To anchor a 50 mm wide toothed belt that pulls with 5,000 N, this plate presses on the belt's back with 24 kN while a toothed bed below takes 3,300 N of the pull. The bed offers M5 threads at x ±10 and ±30, y ±28, and 5 mm dowels at x 0, y ±28 that stand 7 mm above the belt's back, where x runs along the belt from the plate's middle; the belt should be squeezed by 0.2 mm. There is room for 86 x 64.8 mm and 12.7 mm above the unsqueezed belt, screw heads included. The yearly need is 400.

The screws pull 28 mm from the centre line and the belt pushes back over 50 mm, so the plate bends across the belt. The moment is 12,000 x (28 - 12.5) = 186,000 N mm. At 84 long and 12 thick the stress is 186,000/(84 x 12²/6) = 92 MPa, which 6061-T6 carries. With 0.2 mm of squeeze, 12 mm leaves 0.9 mm of the height free.

The underside is flat and bears on the belt alone, so the whole screw force reaches it. Counterbores 5.2 deep sink the M5 heads.

The dowels carry the belt pull that the teeth do not, 1,700 N or 850 N each. One sits in a reamed hole, the other in a slot that allows 0.3 mm of spacing error each way. The slot lies across the belt, so both dowels still bear along it.

The plate is milled in two set-ups and tumbled, since a sharp lower edge would cut the belt.

The part in CadQuery (millimetres):

```python
"""Clamp plate."""

import cadquery as cq

EDGE_BREAK = 0.3
DOWEL_FLOAT, DOWEL_PLAY = 0.3, 0.02  # room on each side of the dowel that sits in a slot: along the slot, across it

BELT_PITCH = 10
PLATE_L = 84
PLATE_W = 64
PLATE_T = 12
PLATE_R = 5
CLAMP_ROW = 28
SCREW_D, SCREW_SINK, SCREW_SUNK = 5.5, 10, 5.2  # clearance hole, counterbore: diameter, depth
DOWEL_D, DOWEL_DEPTH = 5, 8.5
PLATE_TOP = cq.Workplane("XY", origin=(0, 0, PLATE_T))
BELOW = cq.Workplane(cq.Plane((0, 0, 0), (1, 0, 0), (0, 0, -1)))

plate = (
    cq.Workplane("XY")
    .box(PLATE_L, PLATE_W, PLATE_T, centered=(True, True, False))
    .edges("|Z")
    .fillet(PLATE_R)
    .faces("<Z")
    .edges()
    .chamfer(EDGE_BREAK)
)

# clamp screws
plate = (
    plate.copyWorkplane(PLATE_TOP)
    .rarray(2 * BELT_PITCH, 2 * CLAMP_ROW, 4, 2)
    .cboreHole(SCREW_D, SCREW_SINK, SCREW_SUNK, PLATE_T)
)

# The round seat of the pair of dowels, with its lead-in
plate = (
    plate.copyWorkplane(BELOW)
    .pushPoints([(0, -CLAMP_ROW)])
    .cskHole(DOWEL_D, DOWEL_D + 2 * EDGE_BREAK, 90, DOWEL_DEPTH)
)

# the slot lies across the belt, so both dowels bear its pull
slot_w = DOWEL_D + 2 * DOWEL_PLAY
plate = (
    plate.copyWorkplane(BELOW)
    .pushPoints([(0, CLAMP_ROW)])
    .slot2D(slot_w + 2 * DOWEL_FLOAT, slot_w, 90)
    .cutBlind(-DOWEL_DEPTH)
)
plate = (
    plate.faces("<Z")
    .edges(cq.selectors.BoxSelector((-3.5, -CLAMP_ROW - 3.5, -0.1), (3.5, -CLAMP_ROW + 3.5, 0.1)))
    .chamfer(EDGE_BREAK)
)

result = plate
```
